An arm of a wheeled stand meets its upright column at a right angle, and the joint needs stiffening. Design the piece that ties the two together.

Origin: the inside corner where the arm's top meets the column's face.

- Column: flat, 50 mm wide, with an M5 thread 6 mm deep on the centreline, 190 mm up. The screw is driven from the arm's side.
- Arm: flat, 50 mm wide. An M6 screw comes up through it on the centreline, 183 mm out, and reaches 12 mm above its top.
- An antenna swings overhead. Stay below the 45° line that joins points 230 mm up and 230 mm out.
- The arm's castor pushes up with 120 N, 653 mm out. When the stand is lifted, the arm's weight pulls the piece with about 130 N.
- It must not conduct, and may get wet.

600 are needed each year.

A straight 45° strut joins the two screws by the shortest way. If it took the castor's whole moment, it would carry 78 N·m / 0.134 m = 0.58 kN. Over a section of 25 × 24.7 mm that is 0.9 MPa, so acetal bar is ample, and it doesn't conduct.

The bar is sawn to 45° mitres and drilled. Its foot stands 35 mm long on the arm, and its head bears on 28 mm of the column. The outer face runs from 207 mm out on the arm, clear of the antenna's swing.

At the top, a 10 mm bore cut square to the column gives the M5 head a flat seat in the slanted bar. The 10.5 mm floor left under it lets a 16 mm screw reach 5.5 mm into the column's thread. The foot has an M6 thread 14 mm deep, tapped straight into the acetal, for the screw from below.

The model, in CadQuery:

```python
"""Brace."""

import cadquery as cq

PITCH = {3: 0.5, 4: 0.7, 5: 0.8, 6: 1}
CLEAR = {3: 3.4, 4: 4.5, 5: 5.5, 6: 6.6}
BLOCK_THREAD = 14
BRACE_W, BRACE_H, BRACE_FLAT, BRACE_SEAT = 25, 200, 7, 28
BRACE_SCREW_Z = 190
BRACE_BORE = 10
BRACE_FLOOR = 10.5
BRACE_FOOT_X = 183


def bore(plane, d, depth):
    return plane.circle(d / 2).extrude(depth)


def tapped(plane, d, depth, pitch=None):
    """A blind thread, and the tap drill's run-out beyond it."""
    pitch = pitch or PITCH[d]
    thread = bore(plane, d, depth)
    drill = bore(plane, round(d - pitch, 1), depth + 3 * pitch)
    return thread.union(drill)


inner = BRACE_H - BRACE_SEAT
brace = (
    cq.Workplane("XZ")
    .polyline([(0, inner), (inner, 0), (BRACE_H + BRACE_FLAT, 0), (BRACE_FLAT, BRACE_H), (0, BRACE_H)])
    .close()
    .extrude(BRACE_W / 2, both=True)
)

screw = cq.Workplane("YZ", origin=(0, 0, BRACE_SCREW_Z))
seat = cq.Workplane("YZ", origin=(BRACE_FLOOR, 0, BRACE_SCREW_Z))
foot = cq.Workplane("XY", origin=(BRACE_FOOT_X, 0, 0))

result = (
    brace
    .cut(bore(screw, CLEAR[5], BRACE_FLOOR))
    .cut(bore(seat, BRACE_BORE, BRACE_SEAT))
    .cut(tapped(foot, 6, BLOCK_THREAD))
)
```
